Behind the face of a tabletop robot sits this shell, which carries the whole head on its neck. Taking the middle of the head's back as datum, a bonded visor with a 166 x 112 mm outline and a 2.4 mm wall meets it along an edge 50 mm forward at the top, running to 95 mm forward at the chin; a friction hinge, 36 mm wide, comes up through the floor 38 mm forward, and its leaf bolts on 30 mm forward at x ±14, z -31 and -15. A display carrier stands 26 mm forward at x ±44, z ±20, a hand that tilts the head meets 0.5 N m at the hinge and a firm stop at each end of its 6 degrees, and 20,000 are made a year for indoor use.

The hinge decides the inside. Its 0.5 N m over screw rows 16 mm apart pulls with 0.5 / 0.016 = 31 N a row, or about 16 N a screw. Against a stop a hand can push harder: say 30 N at the top of the head, 102 mm above the hinge's axis, which makes 3.06 N m, or 191 N a row and 96 N a screw. A 2.9 x 9.5 mm tapping screw has 5 mm of full thread behind the 2 mm leaf, so the ABS round it is sheared with 96 / (π x 2.9 x 5) = 2.1 MPa, which it bears easily. Thin ribs tie the four bosses into a box, and two gussets run down to the floor, so the pull doesn't land on one patch of the back wall. The ribs are 1.1 mm at their tips and about 1.6 mm where they meet the 2.4 mm wall, to limit sink marks on the show face. For the same reason the hinge bosses' pilot holes run right to the wall, which makes them 27 mm deep in the upper two: at 23 mm they would end 4 mm short of it there, with a solid plug 6 mm across behind them to sink the face. The rings left round the holes are still about 2.1 mm thick at the wall, so a faint mark can show.

It is moulded in ABS, parted along the visor's edge, so the parting line falls in the joint. A thin lip stands 2.2 mm ahead of that edge, inside the visor, to locate it and take the adhesive.

A slide forms the 39 x 21 mm neck opening, which leaves 1.5 mm on each side of the hinge as the head is lowered over it. Four more bosses take the display's carrier.

The part in build123d (millimetres):

```python
"""Head shell, in the whole robot's axes: z up, the face toward -y. The middle of the head's back, the brief's datum, lies at (0, 300, 232)."""

import math
from functools import cache
from build123d import *

DRAFT = 1.0
LARGE_BOSS = 5.8
LARGE_PILOT = 2.3
HEAD_W, HEAD_H, HEAD_Z, HEAD_FRONT, HEAD_BACK, HEAD_WALL = 166, 112, 232, 177, 300, 2.4
HEAD_FULL = (3.4, 3.3)  # how square it is, seen from the front and from above
SEAM_Y, SEAM_KNEE, SEAM_LEAN = 250, 258, 45  # the visor's edge runs forward from the knee to the chin
NECK_Y = 262
NECK_OPENING = (40, 22)
HINGE_X, HINGE_ROWS, HINGE_BACK = 14, (201, 217), 270
HINGE_SCREWS = [(side * HINGE_X, z) for z in HINGE_ROWS for side in (-1, 1)]
CARRIER_SCREWS, CARRIER_FOOT = [(x, HEAD_Z + z) for x in (-44, 44) for z in (-20, 20)], 274


def level(z):
    return Plane.XY.offset(z)


def upright(y):
    """Sketched in x and z; heights count forward, toward -y."""
    return Plane.XZ.offset(-y)


def rounded(w, h, r, at=(0, 0)):
    with BuildSketch() as sketch, Locations(at):
        RectangleRounded(w, h, r) if r else Rectangle(w, h)
    return sketch.sketch


def pad(sketch, plane, height, draft=0.0, edge=0):
    """The sketch extruded from the plane, either way; it narrows by the draft, and its far edge is rounded."""
    way, face = plane.z_dir * math.copysign(1, height), (plane * sketch).faces()[0]
    face = face if face.normal_at().dot(way) > 0 else -face
    solid = Solid.extrude_taper(face, face.normal_at() * abs(height), draft) if draft else Solid.extrude(face, way * abs(height))
    if edge:
        solid = solid.fillet(edge, max(solid.faces(), key=lambda f: f.center().dot(way)).edges())
    return solid


def post(plane, at, d, height, draft=0.0):
    """A round post from the plane, either way; it narrows by the draft, or widens if that is negative."""
    foot = Plane(plane.from_local_coords(at), x_dir=plane.x_dir, z_dir=plane.z_dir * math.copysign(1, height))
    far = d / 2 - abs(height) * math.tan(math.radians(draft))
    return Solid.make_cone(d / 2, far, abs(height), foot) if draft else Solid.make_cylinder(d / 2, abs(height), foot)


def boss(plane, at, d, pilot, height):
    """A screw boss from its tip on the plane to the wall that carries it, cored all the way."""
    return post(plane, at, d, height, -0.5) - post(plane, at, pilot, height, 0.5)


def visor_edge(z):
    return SEAM_Y - SEAM_LEAN * max(0, (SEAM_KNEE - z) / (SEAM_KNEE - HEAD_Z + HEAD_H / 2)) ** 1.25


def superellipse(angle, power):
    c, s = math.cos(angle), math.sin(angle)
    r = (abs(c) ** power + abs(s) ** power) ** (-1 / power)
    return r * c, r * s


@cache
def head_body(inset=0.0):
    """A pillow lofted from the face to the back of the head; its widest section follows the visor's edge."""
    rows, around, sections = 8, 32, []
    for k in range(-rows, rows + 1):
        size, depth = superellipse(math.radians(80) * abs(k) / rows, HEAD_FULL[1])
        size, depth = size * (1 - 0.025 * depth), 1 if abs(k) == rows else depth
        end, points = HEAD_FRONT + inset if k < 0 else HEAD_BACK - inset, []
        for i in range(around):
            x, z = superellipse(2 * math.pi * (i + 0.5) / around - math.pi / 2, HEAD_FULL[0])
            x, z = x * (HEAD_W / 2 - inset), z * (HEAD_H / 2 - inset)
            y = visor_edge(HEAD_Z + z)
            points.append((x * size, y + (end - y) * depth, HEAD_Z + z * size))
        sections.append(Wire([Edge.make_spline(points, periodic=True, parameters=list(range(around + 1)))]))
    return Solid.make_loft(sections)


def behind_visor(shift=0.0):
    edge = Edge.make_spline([(-150, visor_edge(z) + shift, z) for z in range(130, 341, 10)])
    corners = [edge @ 1, (-150, 400, (edge @ 1).Z), (-150, 400, (edge @ 0).Z), edge @ 0]
    return Solid.extrude(Face(Wire([edge, *(Edge.make_line(a, b) for a, b in zip(corners, corners[1:]))])), (300, 0, 0))


def head_opening():
    return pad(rounded(*NECK_OPENING, 3, (0, NECK_Y)), level(HEAD_Z - HEAD_H / 2 - 26), 38, DRAFT)


def hinge_ribs():
    """A box between the hinge's four bosses, with two gussets down to the head's floor"""
    low, high = HINGE_ROWS
    rib = lambda w, h, at, y: pad(rounded(w, h, 0, at), upright(y), y - HEAD_BACK, -0.5)
    return ([rib(2 * HINGE_X, 1.1, (0, z), HINGE_BACK + 0.5) for z in HINGE_ROWS] + [rib(1.1, high - low, (x, (low + high) / 2), HINGE_BACK + 0.5) for x in (-HINGE_X, HINGE_X)]
            + [rib(1.1, 26, (x, low - 13), NECK_Y + NECK_OPENING[1] / 2 + 1) for x in (-HINGE_X, HINGE_X)])


with BuildPart() as bosses:
    add([post(upright(HINGE_BACK), at, LARGE_BOSS, -30, -0.5) for at in HINGE_SCREWS] + hinge_ribs())
    add([post(upright(HINGE_BACK), at, LARGE_PILOT, -31, 0.3) for at in HINGE_SCREWS], mode=Mode.SUBTRACT)  # right through: the back wall closes them
    add([boss(upright(CARRIER_FOOT), at, LARGE_BOSS, LARGE_PILOT, -28) for at in CARRIER_SCREWS])
    add(head_body(1.3), mode=Mode.INTERSECT)
with BuildPart() as shell:
    add(head_body() & behind_visor(0.3))
    add(head_body(1.3) & behind_visor(-2.2))  # the lip that the visor is bonded to
    add(head_body(HEAD_WALL), mode=Mode.SUBTRACT)
    add(bosses.part)
    add(head_opening(), mode=Mode.SUBTRACT)

result = shell.part
```
